- Joins a robot arm's foot to the top of its pedestal column. Datum: the column's axis and top face.
- Below: a 90 mm square column with four M8 threads, 24 mm deep, at (±22.5, ±22.5). The threads at (22.5, 22.5) and (-22.5, -22.5) have 12 mm seats for centring sleeves, which stand 5 mm above the column.
- Above: a flat, closed foot, 149 mm across. Four M8 screws on a 132 mm circle, at 45° and every 90°, reach 15 mm below it. Two 8 mm dowel holes, 7 mm deep, lie on the same circle at 90° and 270°.
- Nothing may stand above the upper face except the dowels.
- The foot must lie 15 to 25 mm above the column.
- Worst load: 256 Nm of overturning, from any side.
- Indoors, with splashed coolant.
- 1,500 a year.

Two screw patterns have to share one disc, and the inner screws must vanish under the foot. The thickness follows from that: a 9 mm counterbore hides each 8 mm head, and the 10 mm below it holds a sleeve seat 5.2 mm deep and still leaves over 3 mm under the head. That gives 19 mm.

The disc is turned from 6061-T6 to 149 mm, flush with the foot, then drilled, reamed and tapped. The outer threads run right through, so all 15 mm of each screw engages. At 256 Nm an outer screw sees 2 × 256 / (4 × 0.066) = 1.9 kN and an inner one 4.0 kN, both modest for M8.

The dowel holes are reamed to 7.98 mm for a press fit. The sleeve seats are 12.03 mm, a little free, so that both sleeves enter despite small errors in their spacing. The middle carries nothing and is bored out to 40 mm.

The part in CadQuery (millimetres):

```python
"""Pedestal plate."""

import math
import cadquery as cq

LEAD_IN = 0.5
DOWEL_FIT = 0.02  # off the diameter of a reamed dowel hole
DRILL_POINT = 140
CLEAR = {2: 2.4, 3: 3.4, 4: 4.5, 5: 5.5, 6: 6.6, 8: 8.5}
SINK = {3: 6, 4: 8, 5: 10, 6: 11, 8: 15}
SUNK = {3: 3.5, 4: 5, 5: 5.2, 8: 9}
BASE_R = 74.5
BASE_BOLT_R = 66
BASE_DOWEL = 8
TOP_PLATE = 19
BRACE = 45
COLUMN_SLEEVE, COLUMN_SLEEVE_PLAY = (12, 10, 9), 0.03  # centring sleeve: across, long, bore; on the diameter of its seat in the plate


def drill_point(d, angle=DRILL_POINT):
    return d / 2 / math.tan(math.radians(angle / 2))


def reamed(d, depth, under=1, angle=DRILL_POINT):
    """A blind reamed hole, drilled so much deeper."""
    core, floor = round(d - 0.2, 1), depth + under
    return (
        cq.Workplane("XZ")
        .polyline([(0, 0), (d / 2, 0), (d / 2, depth), (core / 2, depth), (core / 2, floor), (0, floor + drill_point(core, angle))])
        .close()
        .revolve(360, (0, 0), (0, 1))
    )


def sleeve_seat_sizes(sleeve, play=0):
    return sleeve[0] + play, sleeve[1] / 2 + 0.2


def column_sleeves():
    """Two opposite cores locate the plate."""
    return [(BRACE / 2, BRACE / 2), (-BRACE / 2, -BRACE / 2)]


plate = (
    cq.Workplane("XY")
    .circle(BASE_R)
    .circle(20)
    .extrude(TOP_PLATE)
    .edges(cq.selectors.RadiusNthSelector(0))
    .chamfer(1)
    .faces("<Z")
    .edges(cq.selectors.RadiusNthSelector(1))
    .chamfer(0.8)
    .faces(">Z")
    .edges(cq.selectors.RadiusNthSelector(1))
    .chamfer(LEAD_IN)
)

plate = (
    plate.faces(">Z")
    .workplane(origin=(0, 0, TOP_PLATE))
    .polarArray(BASE_BOLT_R, 45, 360, 4)
    .hole(8)
    .polarArray(BASE_BOLT_R, 90, 360, 2)
    .hole(BASE_DOWEL - DOWEL_FIT)
    .rarray(BRACE, BRACE, 2, 2)
    .cboreHole(CLEAR[8], SINK[8], SUNK[8])
)

seat = reamed(*sleeve_seat_sizes(COLUMN_SLEEVE, COLUMN_SLEEVE_PLAY))
for x, y in column_sleeves():
    plate = plate.cut(seat.translate((x, y, 0)))

result = plate
```
